Two drives run to a robot's wrist on one axis, one inside the other. This part is the outer shaft. Distances are from the crossing point of the wrist's bevel gears.

- Bevel gear: bore 36 mm, key 10 x 8 mm, its back at 52 mm.
- Ball bearings 30 x 47 x 9 mm at 55, 96 and 288 mm. The first two must hold it lengthwise.
- Spur gear: bore 29.97 mm, fitted warm, from 264 to 284 mm, key 8 x 7 mm.
- From 120 to 259 mm it passes through a shaft with a 32 mm bore that turns separately.
- Inside it runs another shaft of 15 mm, on needle cups 21 mm outside and 12 mm long, at 35.5 and 285 mm. Thrust bearings, 15 x 28 mm, bear on its ends at 34.5 and 298 mm.
- Torque: 12 N m rated, 31 N m peak, at up to 3,500 rpm.
- Runs in oil; 300 a year.

The room is a ring between a 15 mm shaft inside and a 32 mm bore outside. A 30 mm tube with a 16 mm bore leaves 1 mm of air outside and 0.5 mm inside. It is gun-drilled and turned from 45 mm C45 bar, 263.5 mm long; thick tube with room for the collar has too wide a bore.

The torque is small for this section. Under the spur gear's keyseat 3 mm of wall remain. Even a plain ring of 22 x 16 mm, all that lies below the seat, would carry 31 N m at 21 MPa. So the tube needs no hardening.

Both ends are bored to 21 mm for the needle cups. At the bevel gear this would leave too little under a deep keyseat in 30 mm; the seat there is 36 mm, and 2.5 mm remain. A 41 mm collar stops the gear, and a 35 mm step behind it bears on the first bearing's inner ring only. A circlip groove at 105 mm holds the second. From 55 mm back the outside is one ground diameter, so bearings and spur gear go on from the rear, the bearings with a light press and the gear warm.

The model, in CadQuery:

```python
"""Drive tube."""

import cadquery as cq

KEYS = {14: (5, 5, 3), 19: (6, 6, 3.5), 22: (6, 6, 3.5), 25: (8, 7, 4), 30: (8, 7, 4), 32: (10, 8, 5), 36: (10, 8, 5), 40: (12, 8, 5), 50: (14, 9, 5.5)}  # DIN 6885 by shaft: width, height, depth in the shaft
CIRCLIPS = {15: (14.3, 1, 3.6), 30: (28.6, 1.5, 5), 50: (47, 2, 6.9)}  # DIN 471 by shaft: groove, thickness, height of the lugs
RV4_FRONT = 58
CROSS_Y = -220  # the bevel gears' crossing point, from the wrist's centre
FORK_SEAT = -360
CASE_FRONT = FORK_SEAT - RV4_FRONT
CASE_BACK = CASE_FRONT - 90
FORK_LEFT = 100
SLEEVE_FROM = 52
SLEEVE_FLANGE = 8
SHORT_SLEEVE = FORK_LEFT + SLEEVE_FLANGE


def turn(profile):
    """The solid that a profile of (radius, z) sweeps about z."""
    return cq.Workplane("XZ").polyline(profile).close().revolve(360, (0, 0, 0), (0, 1, 0))


def groove(d, z0, z1):
    return cq.Workplane("XY", origin=(0, 0, z0)).circle(d).circle(d / 2).extrude(z1 - z0)


def stepped(start, *steps, edge=0.5):
    """The profile of a shaft from its start and the (diameter, end) of each step, with a lead-in at both ends."""
    side, z = [], start
    for d, end in steps:
        side += [(d / 2, z), (d / 2, end)]
        z = end
    return [(0, start), (side[0][0] - edge, start), (side[0][0], start + abs(edge)), *side[1:-1], (side[-1][0], z - abs(edge)), (side[-1][0] - edge, z), (0, z)]


def hollow(start, *steps):
    """The same for a bore."""
    return stepped(start, *steps, edge=-0.5)


def circlip_groove(shaft, z):
    """Diameter and the two ends of the groove for a circlip that lies on z."""
    root, thick, _ = CIRCLIPS[shaft]
    return root, z, z + thick + 0.1


def key(shaft, z0, z1):
    """The seat of a round-ended key on the +x side of a shaft."""
    width, height, depth = KEYS[shaft]
    plane = cq.Plane(origin=(shaft / 2 - depth, 0, (z0 + z1) / 2), xDir=(0, 0, 1), normal=(1, 0, 0))
    return cq.Workplane(plane).slot2D(z1 - z0, width).extrude(height)


A5_GEARS = (66, 86)  # the spur gear's two faces, back from CASE_FRONT
TUBE_FROM = 34.5
TUBE_END = CROSS_Y - CASE_BACK + 10
TUBE_BEARINGS = (SLEEVE_FROM + 3, SHORT_SLEEVE - 12)
DRIVE_TUBE = (TUBE_FROM, (36.02, SLEEVE_FROM), (41, SLEEVE_FROM + 2), (35, TUBE_BEARINGS[0]), (30.01, TUBE_END))
TUBE_BORE, TUBE_GROOVE = (TUBE_FROM, (21, TUBE_FROM + 13), (16, TUBE_END - 13), (21, TUBE_END)), circlip_groove(30, TUBE_BEARINGS[1] + 9)
TUBE_KEYS = [(36, TUBE_FROM + 1, 16), (30, CROSS_Y - CASE_FRONT + A5_GEARS[0] + 2, 16)]


def keyed_shaft(steps, keys):
    body = turn(stepped(*steps))
    for shaft, start, length in keys:
        body = body.cut(key(shaft, start, start + length))
    return body


result = (
    keyed_shaft(DRIVE_TUBE, TUBE_KEYS)
    .cut(turn(hollow(*TUBE_BORE)))
    .cut(groove(*TUBE_GROOVE))
)
```
